- Needed: 180,000 a year, to clamp supply and customer cables in the lugs of an outdoor meter box.
- Datum: the bottom of the lug's seat, a trough of 9.5 mm radius.
- Cap over the seat: tapped M14 x 2 right through, from 18.5 to 32.5 mm above the datum.
- Cables: from 6 AWG, about 4.7 mm across, to 350 kcmil, 17.3 mm across. All must be gripped by the same screw.
- An electrician drives it from the front with a socket.
- Earthed cover rim: at the tightest lug its rounded edge, of 4.5 mm radius, has its centre 73.5 mm above the datum and 15 mm to one side of the screw's axis. Live metal should stay 12.7 mm from it.
- Earthed meter support: a wire 3.5 mm thick. At each customer's lug the middle of its bend passes 19.2 mm to one side of the screw's axis, 61.2 mm above the datum. Live metal should stay 12.7 mm from it too.
- Load: 23 N m, which gives a thrust of about 8.2 kN.
- Damp air, -30 to 60 °C.

A single screw has to reach the bottom of the seat for the thinnest wire, yet stay short over the thickest cable. From the seat to the cap's top is 32.5 mm. The hexagon adds 4.5 mm and nothing is spare, which makes 37 mm.

Over a round 17.3 mm cable the top stands 54.3 mm above the seat. That leaves 12.8 mm to the meter support and over 16 mm to the cover's rim, where 12.7 is asked, even if the cable stays round.

The meter support is what keeps the hexagon low. One 7 mm high, with 2.5 mm spare, would make the screw 42 mm long. Over the same round cable its corners would come within 11.2 mm of the support, 1.5 mm short, and the cable would have to flatten by about 5 mm to cure that. It would also stand about 12 mm from the cover's rim.

The low hexagon gives the socket 4.5 mm of flat to turn it by instead of 7, so the socket presses 7 / 4.5 = 1.6 times as hard on the corners. Before the heading tools are made, samples must show that it takes 23 N m without rounding.

The point is an oval of 9 mm radius. It fits inside the 9.5 mm trough, so its tip touches the bottom and leaves no gap for a small wire to escape into.

At this volume the screw is cold headed in C10C steel, its thread rolled, and zinc plated against damp. The hexagon is 11 mm across flats and 12.7 over corners, inside the 14 mm thread, so no wide head comes nearer the rim. The thrust gives 8,200 / 115 = 71 MPa in the thread's section.

The part in FreeCAD (millimetres).

```python
"""Lug screw. Its top is z = 0. The oval point closes right down on the seat, and so grips the smallest wire."""

import math

import FreeCAD as App
import Part
from FreeCAD import Vector

LUG_SCREW_D = 14
LUG_SCREW_L = 37
LUG_HEX = (11, 4.5)
POINT_R = 9


def peg(d, h):
    """A cylinder that stands on z = 0."""
    return Part.makeCylinder(d / 2, h)


def prism(across, height):
    r = across / 2 / math.cos(math.pi / 6)
    corners = [
        Vector(r * math.cos(math.radians(a)), r * math.sin(math.radians(a)), 0)
        for a in range(0, 360, 60)
    ]
    profile = Part.Face(Part.makePolygon(corners + corners[:1]))
    return profile.extrude(Vector(0, 0, height))


centre = Vector(0, 0, POINT_R - LUG_SCREW_L)
point = Part.makeSphere(POINT_R, centre).common(
    peg(LUG_SCREW_D, LUG_SCREW_L).translated(centre - Vector(0, 0, LUG_SCREW_L))
)
shank = peg(LUG_SCREW_D, LUG_SCREW_L - POINT_R - LUG_HEX[1]).translated(centre)
head = prism(*LUG_HEX).translated(Vector(0, 0, -LUG_HEX[1]))

result = shank.fuse(point).fuse(head).removeSplitter()
Part.show(result)
```
